- Joint between a spinning wheel's connecting rod and its treadle arm, which swing about different axes.
- Datum: the lower end face of the connecting rod, a wooden bar 14 mm thick and 23 mm wide.
- The treadle arm is wood, 20 mm deep and 24 mm wide. Its top lies 23 mm below the datum.
- Both can be bored to suit this part, up to 22 mm deep in the bar and right through the arm. At least 2.5 mm of wood must stay on each side.
- An M3 bolt crosses the bar's thickness 11 mm above the datum. Another crosses the arm 33 mm below it, turned 16° from the first about the vertical, anticlockwise seen from above.
- Pull: up to 109 N. Change of angle: up to 18°, 60 to 90 times a minute, with no rattle.
- 2,000 a year, indoors.

A ball joint would allow the angles, but it needs play and knocks once worn. A short elastic rod has nothing to rattle. I cut it from 8 mm polyurethane rod of 95 Shore A, a stock section that needs no mould.

Eight millimetres leaves 2.9 mm of wood beside an 8.2 mm bore in the 14 mm bar. Bending 18° over the 23 mm of free length strains the surface by 4 × 0.31 / 23 = 5%, which this material can repeat.

The length is 22 mm in the bar, 23 mm free and 20 mm in the arm: 65 mm. Two 3.1 mm cross holes, 44 mm apart and turned 16° from each other, take the bolts. They lie well inside the wood, so the bending stays away from them. The section left at a hole is about 26 mm², and 109 N gives 4 MPa.

The holes are drilled in a jig, which also sets the angle between them.

CAD program (CadQuery, mm):

```python
"""Link.

The origin is the middle of the link's upper end, 22 mm above the datum (the connecting rod's lower end face).
z points up along the connecting rod, so the link runs down from the origin.
"""

from math import atan2, degrees
import cadquery as cq

ARM_BOLT = (3, 30)
AXLE_Z = 570
WHEEL_TURN = 4
THROW = 38
PIN_TURN = 22.5
PIVOT_Z, PIVOT_X, PIVOT_Y, PIVOT_TURN, TREADLE_TILT = 27, 30, 158.5, 17, 2
TREADLE_T = 20
ARM_END = (17, -262)
ARM_TURN = 33
FOOTMAN_Y = 97
FOOTMAN_DOWN = 467
LINK_D, LINK_IN, LINK_BOLT_UP = 8, 22, 11  # polyurethane, 95 Shore A; both ends sit fast in their sockets

O, X, Z = (0, 0, 0), (1, 0, 0), (0, 0, 1)


def position(place):
    return cq.Vector(*place.toTuple()[0])


WHEEL = cq.Location((0, 0, AXLE_Z), X, 90) * cq.Location(O, Z, -WHEEL_TURN)
CRANK = WHEEL * cq.Location(O, Z, -PIN_TURN)
TREADLE = cq.Location((PIVOT_X, PIVOT_Y, PIVOT_Z), Z, -PIVOT_TURN) * cq.Location(O, X, -TREADLE_TILT)
ARM = cq.Location((*ARM_END, 0), Z, ARM_TURN)
CRANK_PIN = position(CRANK * cq.Location((0, -THROW, FOOTMAN_Y)))
LINK_END = position(TREADLE * ARM)
FOOTMAN = cq.Location(CRANK_PIN.toTuple(), X, 90) * cq.Location(
    O, Z, -degrees(atan2(CRANK_PIN.x - LINK_END.x, CRANK_PIN.z - LINK_END.z))
)

LINK_BOLTS = [
    FOOTMAN * cq.Location((0, LINK_BOLT_UP - FOOTMAN_DOWN, 0)),
    TREADLE * ARM * cq.Location(O, X, 90),
]
LINK = FOOTMAN * cq.Location((0, LINK_IN - FOOTMAN_DOWN, 0), X, -90)
LINK_L = round((position(LINK) - LINK_END).Length + TREADLE_T / 2)

result = cq.Workplane("XY").circle(LINK_D / 2).extrude(-LINK_L)
for bolt in LINK_BOLTS:
    result = result.cut(
        cq.Workplane(cq.Plane(LINK.inverse * bolt))
        .circle((ARM_BOLT[0] + 0.1) / 2)
        .extrude(LINK_D, both=True)
    )
```
